- Bottom of a 285 kg cart's welded frame. It carries the equipment and rests on forks at x ±240.
- Datum: its centre, seen from above; x across, y along.
- Side plates' inner faces: x ±360. Nose sheets' inner faces: y ±619.
- At both ends a tow hook 50 wide needs room in to y ±590. Tow: 1.1 kN.
- Magnets of 65 diameter pass through at (±240, −338), each on four M5, 56 square.
- M5 screws: (±13, ±531); (35, ±75); (98, ±75); (35, ±180); (333, ±180); (333, ±287); x −225/−105 with y −230/90; (−209, 157); (−121, 157); (0, −357); (0, −289); (10, 240); (10, 280); x 125/155 with y −485; x −125/−155 with y 485; x ±348 with y ±120/±360/±475/±515.
- M3 screws: x 96/184 with y −582/−608; x −96/−184 with y 582/608.
- 300 a year.

This plate is mostly a drilling pattern, so the thickness has to suit the threads. At 6 mm an M5 thread has seven and a half pitches, and every unit can be screwed straight into the plate. In 3 mm sheet it would have fewer than four, and each screw would need a nut.

S235 is enough: the side plates stiffen the edges, and the loads are small for a plate this size. It welds readily. Laser cutting gives the outline, the magnet openings and the M5 core holes of 4.2 in one setting. The M3 core holes of 2.5 are less than half as wide as the plate is thick, too small to cut cleanly, so the laser only marks them and they are drilled. The M3 and M5 holes are then tapped.

The plate is 720 by 1,236. That fills the width between the side plates for welding, and stays 1 mm short of each nose sheet. The magnet openings are 66, which leaves 0.5 all round. Each end has a notch 60 wide that reaches in to y 586, so the hook has 5 mm each side. The notch's inner corners have a radius of 6.

The part in FreeCAD (millimetres):

```python
"""Floor plate."""

import FreeCAD as App
import Part
from FreeCAD import Vector

SIDES = (-1, 1)
AXLE_Y = 485
LIFT_Y = 323
SIDE_X = 360
FLOOR_T = 6
FLOOR_Y = 618
PAD_X = 240
BELLY_SCREWS = [(348, y) for y in (-360, -120, 120, 360)]
HOUSE_SCREWS = [(348, -475), (348, -515)]
TRUNK_X = 140
NOSE_Y = 622
EYE_WINDOW = (60, 10, 30)
HOOK_ROOM = 36  # the notch's reach from the nose's outer face, at NOSE_Y; it also drains the nose
BATTERY = (-165, -70)
TRAY_SCREWS = [(a * 60, b * 160) for a in SIDES for b in SIDES]
SOCKET = (-165, 157)
SOCKET_PITCH = 88
PLATE_SCREWS = [(35, 75), (98, 75), (333, 180), (333, 287), (35, 180)]
END_BOARD = (TRUNK_X, -595)
END_BOARD_HOLES = [(a * 44, b * 13) for a in SIDES for b in SIDES]
MAGNET_D, MAGNET_Y, MAGNET_HOLES = 65, -338, [(a * 28, b * 28) for a in SIDES for b in SIDES]
SWITCH_HOLES = [(0, -34), (0, 34)]
PALLET_SENSOR_Y = 504
PALLET_SCREWS = [(-13, -27), (13, -27)]
BRIDGE = (-4, 260)
BRIDGE_HOLES = [(14, -20), (14, 20)]
SADDLE = (TRUNK_X, -AXLE_Y)
SADDLE_HOLES = [(-15, 0), (15, 0)]


def around(centre, spots):
    return [(centre[0] + x, centre[1] + y) for x, y in spots]


def both_ways(points):
    """A half outline and its mirror image."""
    return [*points, *[(-x, y) for x, y in reversed(points)]]


def oblong(x0, x1, y0, y1, radius):
    box = Part.makeBox(x1 - x0, abs(y1 - y0), FLOOR_T, Vector(x0, min(y0, y1), 0))
    return box.makeFillet(radius, [e for e in box.Edges if e.BoundBox.ZLength > FLOOR_T / 2])


def holes(spots, d):
    return [Part.makeCylinder(d / 2, FLOOR_T + 2, Vector(x, y, -1)) for x, y in spots]


MAGNETS = [(s * PAD_X, MAGNET_Y) for s in SIDES]
SOCKET_HOLES = [(s * SOCKET_PITCH / 2, 0) for s in SIDES]

floor = Part.makeBox(2 * SIDE_X, 2 * FLOOR_Y, FLOOR_T, Vector(-SIDE_X, -FLOOR_Y, 0))

cuts = [oblong(-EYE_WINDOW[0] / 2, EYE_WINDOW[0] / 2, s * (NOSE_Y - HOOK_ROOM), s * (NOSE_Y + 6), 6) for s in SIDES]
cuts += holes([(x, s * (y - PALLET_SENSOR_Y)) for s in SIDES for x, y in PALLET_SCREWS], 5)
cuts += holes(MAGNETS, MAGNET_D + 1)
cuts += holes([p for m in MAGNETS for p in around(m, MAGNET_HOLES)] + [(x, s * y) for s in SIDES for x, y in PLATE_SCREWS], 5)
cuts += holes(around(BATTERY, TRAY_SCREWS) + around(SOCKET, SOCKET_HOLES) + around((0, -LIFT_Y), SWITCH_HOLES) + around(BRIDGE, BRIDGE_HOLES), 5)
cuts += holes([(s * x, s * y) for s in SIDES for x, y in around(SADDLE, SADDLE_HOLES)], 5)
cuts += holes([(s * x, y) for s in SIDES for x, y in BELLY_SCREWS] + [(x, s * y) for s in SIDES for x, y in both_ways(HOUSE_SCREWS)], 5)
cuts += holes([(s * x, s * y) for s in SIDES for x, y in around(END_BOARD, END_BOARD_HOLES)], 3)

result = floor.cut(cuts)
Part.show(result)
```
